The back of a robot's base is closed by a sheet cover at 45°. It meets a flat plate in a sharp corner at each end, where there is nothing to screw it to. We need a piece that fills this corner and holds the cover's end.

Measured from the line where the cover's inner face meets the plate:
- the plate has two M4 threads, 21 mm away, 18 mm either side of the middle;
- the cover has two holes for M3 × 8 screws, 10 mm up its slope, 15 mm either side of the middle; the screws stand 5 mm out of its inner face;
- side plates close the corner left and right, 140 mm apart.

Hand forces on the cover reach 100 N. Splashes must not get through the corner. Each base takes two, so 300 a year.

One profile does both jobs, so I mill it from 6061-T6 bar: a flat leg on the plate and a ridge with a 45° face under the cover. Bent sheet would be cheaper, but it has no depth for a thread.

The ridge is 10.5 mm high. Its sloping face is 10.6 mm wide, with the M3 threads near its middle. Under them lie 10 mm of metal, enough for 6 mm of thread and a core hole of 7 mm that stays closed at the bottom.

The leg is 5 mm thick and ends 26 mm from the corner. Its flat begins at 16 mm, so the Ø7 heads of the M4 screws clear the ridge by 1.5 mm. The thin tip is cut off at 3 mm, where it would be a knife edge. A length of 139.95 mm fills the space between the side plates, with a film of sealant at each end. The same sealant goes under the leg and on the sloping face, or splashes would creep through along the plate and the cover.

CAD program (FreeCAD, mm):

```python
"""Cover cleat."""

import math

import FreeCAD as App
import Part
from FreeCAD import Vector

BOND = 0.025  # glue line of a machined seat
PITCH = {2.5: 0.45, 3: 0.5, 4: 0.7, 5: 0.8, 6: 1, 8: 1.25}
CLEARANCE = {2.5: 2.9, 3: 3.4, 4: 4.5, 5: 5.5, 6: 6.6, 8: 9}
BASE_WIDTH = 164
SIDE_THICKNESS, SIDE_TIP = 12, 3
COVER_THICKNESS = 3.04
CLEAT, CLEAT_RIDGE = (BASE_WIDTH - 2 * SIDE_THICKNESS - 2 * BOND, 5, 26), 10.5  # length, thickness and width of its leg
CLEAT_SCREW, CLEAT_SCREW_Y, CLEAT_SCREW_H = (4, 12), 18, 21
COVER_SCREW, COVER_SCREW_S, COVER_SCREW_Y = (3, 8), 13, 15


def tap_depths(d, engaged):
    """Depth of the thread and of the core hole for a screw that goes in so far."""
    thread = math.ceil(2 * (engaged + 1.5 * PITCH[d])) / 2
    return thread, math.ceil(2 * (thread + 1.5 * PITCH[d])) / 2


def tapped(d, engaged, place):
    thread, core = tap_depths(d, engaged)
    hole = Part.makeCylinder(d / 2, thread, Vector(0, 0, 0), Vector(0, 0, -1))
    hole = hole.fuse(Part.makeCylinder((d - PITCH[d]) / 2, core, Vector(0, 0, 0), Vector(0, 0, -1)))
    return hole.transformed(place.toMatrix())


def bored(d, depth, spot):
    return Part.makeCylinder(d / 2, depth, spot, Vector(0, 0, -1))


CLEAT_OUTLINE = [(SIDE_TIP, 0), (CLEAT[2], 0), (CLEAT[2], CLEAT[1]), (2 * CLEAT_RIDGE - CLEAT[1], CLEAT[1]), (CLEAT_RIDGE, CLEAT_RIDGE), (SIDE_TIP, SIDE_TIP)]
CLEAT_SPOTS = [(CLEAT_SCREW_H, j * CLEAT_SCREW_Y) for j in (-1, 1)]
SLOPE = App.Placement(Vector(0, 0, 0), App.Rotation(Vector(0, 1, 0), -45))
CLEAT_TAPPED = [SLOPE * App.Placement(Vector(COVER_SCREW_S - COVER_THICKNESS, j * COVER_SCREW_Y, 0), App.Rotation()) for j in (-1, 1)]
COVER_ENGAGED = COVER_SCREW[1] - COVER_THICKNESS


def make_cover_cleat():
    """Closes the sharp corner under each end of the cover, whose screws it takes."""
    points = [Vector(x, -CLEAT[0] / 2, z) for x, z in CLEAT_OUTLINE]
    outline = Part.Face(Part.makePolygon(points + points[:1]))
    cleat = outline.extrude(Vector(0, CLEAT[0], 0))
    for x, y in CLEAT_SPOTS:
        cleat = cleat.cut(bored(CLEARANCE[CLEAT_SCREW[0]], CLEAT[1], Vector(x, y, CLEAT[1])))
    for place in CLEAT_TAPPED:
        cleat = cleat.cut(tapped(COVER_SCREW[0], COVER_ENGAGED, place))
    return cleat.removeSplitter()


result = make_cover_cleat()
Part.show(result)
```
